Design the port screw of a twin-screw survey boat that works at about 1 m/s.

Lengths are from the centre of the drive pin, along the shaft.
- Shaft: 5.92 across, up to a shoulder 15.5 aft; then an M4 stud that ends 27.5 aft.
- Pin: 2 × 12, pressed across the shaft. Its light press fit alone must not be trusted to keep it in.
- A washer and lock nut, 5.8 high together, go on the stud.
- A fixed bearing flange stands 6 ahead of the pin.
- Guard ring: 70 bore, 30 long, its middle 8.5 aft. Leave at least 2 at the tips, as the ring gives when the boat grounds.
- Ahead, it turns anticlockwise seen from astern, at up to 4,200 rpm. It must also work in reverse.
- Torque 0.45 N·m at most, thrust about 20 N.
- Fresh water with weed and sand. 60 a year, and users will want spares.

Anticlockwise from astern means left-handed blades, which are hard to buy in this size with this bore. At 60 a year I print it in PA12, which is tough enough to survive a stone.

A 65 mm diameter leaves 2.5 mm at the tips. Three blades have a constant pitch of 54 mm, which at 70 turns a second is 3.8 m/s, well above the boat's speed, as a hard-working small screw needs. Chords reach 31 mm near the outer part. The sections are plain ellipses, equal on both edges, because it has to reverse.

The 16 mm hub is 20 mm long and passes the shaft's shoulder by 3 mm, so the nut clamps the hub and not the shoulder. A pocket in its front, 12.4 mm long, takes the pin and shuts it in. At full torque each end of the pin presses with 450 / (2 × 4.55) = 49 N on about 5.8 mm², or 8.5 MPa, which nylon bears.

CAD program (FreeCAD, mm):

```python
"""Port propeller. Three left-handed blades of constant pitch. The pocket in the hub's front takes the drive pin and keeps it in.
z = 0 is the hub's middle, 8.5 aft of the pin's centre; z points aft."""

import math
import FreeCAD as App
import Part
from FreeCAD import Vector

PROP_D, PROP_PITCH, BLADES, BLADE_ANGLE, HUB_D, HUB_L = 65, 54, 3, 170, 16, 20
BLADE = ((4, 10, 3.6), (16, 21, 3), (28, 31, 2.2), (36, 24, 1.8))  # radius, chord, thickness
SHAFT_D = 6
SHAFT_SHOULDER = 7
PIN_D = 2
PIN_L = 12
PIN_AT = -8.5
NUT_THREAD = 4
CLEAR = {3: 3.4, 4: 4.5}
ORIGIN, Z = Vector(0, 0, 0), Vector(0, 0, 1)


def faired(rows, at):
    """The row whose first size is at, on curves that pass through the given rows and never overshoot them."""
    rates = [[(v - u) / (b[0] - a[0]) for u, v in zip(a, b)] for a, b in zip(rows, rows[1:])]
    slopes = [rates[0], *([2 * p * q / (p + q) if p * q > 0 else 0 for p, q in zip(a, b)] for a, b in zip(rates, rates[1:])), rates[-1]]
    k = min(max(sum(r[0] <= at for r in rows), 1), len(rows) - 1) - 1
    h = rows[k + 1][0] - rows[k][0]
    u = (at - rows[k][0]) / h
    return [(1 + 2 * u) * (1 - u) ** 2 * a + u * (1 - u) ** 2 * h * p + u * u * (3 - 2 * u) * b + u * u * (u - 1) * h * q
            for a, b, p, q in zip(rows[k], rows[k + 1], slopes[k], slopes[k + 1])]


sections = []
for r in range(BLADE[0][0], BLADE[-1][0] + 1, 4):
    _, chord, thickness = faired(BLADE, r)
    angle = -math.atan(PROP_PITCH / (2 * math.pi * r))
    centre = Vector(r, 0, 0)
    along = Vector(0, math.cos(angle), math.sin(angle))
    across = Vector(0, -math.sin(angle), math.cos(angle))
    ellipse = Part.Ellipse(centre + along * (chord / 2), centre + across * (thickness / 2), centre)
    sections.append(Part.Wire([ellipse.toShape()]))
blade = Part.makeLoft(sections, True, False, False, 8)

front = Vector(0, 0, -HUB_L / 2)
disc = Part.makeCylinder(PROP_D / 2, HUB_L, front)
p = Part.makeCylinder(HUB_D / 2, HUB_L, front)
p = p.makeFillet(1.5, [e for e in p.Edges if e.CenterOfMass.z > HUB_L / 2 - 0.01])
for i in range(BLADES):
    p = p.fuse(blade.rotated(ORIGIN, Z, BLADE_ANGLE + i * 360 / BLADES).common(disc))
p = p.cut(Part.makeCylinder(CLEAR[NUT_THREAD] / 2, HUB_L, front))
p = p.cut(Part.makeCylinder(SHAFT_D / 2 + 0.1, HUB_L / 2 + SHAFT_SHOULDER + 0.5, front))
# the cone's seam lies in the pin's pocket
p = p.cut(Part.makeCone(SHAFT_D / 2 + 0.6, SHAFT_D / 2, 0.6, front).rotated(ORIGIN, Z, 90))
p = p.cut(Part.makeBox(PIN_D + 0.2, PIN_L + 0.4, PIN_AT + (PIN_D + HUB_L) / 2,
                       Vector(-(PIN_D + 0.2) / 2, -(PIN_L + 0.4) / 2, -HUB_L / 2)))

result = p
Part.show(result)
```
